Each corner of a motion platform's moving frame rests on a ball joint. A cross pin has to hold the ball between two lugs. Distances count from the ball's centre, along the pin.

- The ball is 25 mm wide. Spacers with a 14 mm bore line it and fill the space out to 20 mm on both sides.
- The lugs reach from 20 to 40 mm on both sides and have reamed 14 mm bores.
- Washers, 28 mm across and 3 mm thick, close the lugs' outer faces. Each is held by an M8 screw, 14 mm long.
- The washers must press on the lugs and not on the pin.
- Load: 3.5 kN across the pin. Along it, 1.6 kN passes through the spacers to a lug.
- The pin goes through the ball first; the lugs are then slid on from both sides.
- 180 a year, indoor use.

A plain cylinder fits all the bores and goes in from either side. I make it 13.97 mm in diameter and 79 mm long, so that each end lies 0.5 mm inside its lug and the washers bear on the lugs alone.

As a beam it is short but slim. With the load spread over the ball and each lug holding at its middle, 3.5 kN gives 1.75 kN × 23.75 mm = 42 N m at most. In a solid 14 mm section that is about 155 MPa, so I use 42CrMo4 rather than mild steel.

Each end has an M8 thread, 14 mm deep. The screw reaches 10.5 mm into it and cannot bottom. The drilled holes end about 20 mm from the ball's centre, just where the lugs begin, so the most heavily bent length stays solid.

The pin is turned from both ends and ground to its fit. Chamfers of 0.5 mm lead it through the four bores.

CAD program (FreeCAD, mm):

```python
"""Ball pin."""

import FreeCAD as App
import Part
from FreeCAD import Vector

LEAD_IN = 0.5
LUG_Y = 20
LUG_T = 20
BALL_PIN_D = 14
BALL_PIN_THREAD = 14


def both_y(half):
    return list(half) + [(x, -y) for x, y in reversed(half)]


def spin(profile):
    """Revolves a profile of (radius, z) about the z axis."""
    points = [Vector(r, 0, z) for r, z in profile]
    face = Part.Face(Part.makePolygon(points + points[:1]))
    return face.revolve(Vector(0, 0, 0), Vector(0, 0, 1), 360)


TAP_DRILL_M8, DRILL_POINT = 6.8, 1.2


def tapped_ends(d, half, thread, chamfer_size):
    """The section of a round bar with an M8 hole in each end."""
    hole = half - thread - 5
    return both_y([
        (0, hole - DRILL_POINT),
        (TAP_DRILL_M8 / 2, hole),
        (TAP_DRILL_M8 / 2, half - thread),
        (4, half - thread),
        (4, half),
        (d / 2 - chamfer_size, half),
        (d / 2, half - chamfer_size),
    ])


BALL_PIN_HALF, BALL_PIN_FIT = LUG_Y + LUG_T - 0.5, BALL_PIN_D - 0.03

result = spin(tapped_ends(BALL_PIN_FIT, BALL_PIN_HALF, BALL_PIN_THREAD, LEAD_IN))
Part.show(result)
```
